A belt-driven countershaft runs in two 6000 bearings (10 × 26 × 8 mm) set 16 mm apart, face to face. Keep their inner rings at that distance.

The shaft is 10.01 mm in diameter between them. The inner rings measure about 15 mm outside. A fixed sleeve with a 22 mm bore, also 16 mm long, separates the outer rings. An M4 screw in the shaft's end clamps the inner rings and this part against a shoulder, with up to 4 kN. Any difference in length between the two sleeves would load the balls sideways. It turns at up to about 1,100 rpm in clean grease-free air; 1,500 a year.

The clamp force must pass from one inner ring to the other and touch nothing else. A plain sleeve does that: 14 mm outside, so it stays on the inner rings and 4 mm clear of the fixed sleeve all round.

The bore is 10.2 mm. It slides over the 10.01 mm shaft, and the end faces rather than the bore decide how the bearings sit.

Length is 16 mm, and this is the one size that matters. I turn it from 6061 bar and match it with the outer sleeve as a pair.

The ring section is π/4 × (14² - 10.2²) = 72 mm². Under 4 kN that means 55 MPa, far below what 6061-T6 bears, so steel isn't needed. The same force shortens the sleeve by 16 × 55 / 69,000 = 0.013 mm, and the outer sleeve doesn't carry it. So I face this one 0.01 mm longer than its mate, which makes the two equal to within a few microns once the screw is tight.

The part in CadQuery (millimetres):

```python
"""Inner spacer."""

import cadquery as cq

BEARING = (10, 26, 8)
BEARING_GAP = 16
COUNTER_COLLAR = 14


def ring(outside, inside, height):
    return cq.Workplane("XY").circle(outside / 2).circle(inside / 2).extrude(height)


INNER_SPACER = (COUNTER_COLLAR, BEARING[0] + 0.2)

result = ring(*INNER_SPACER, BEARING_GAP)
```
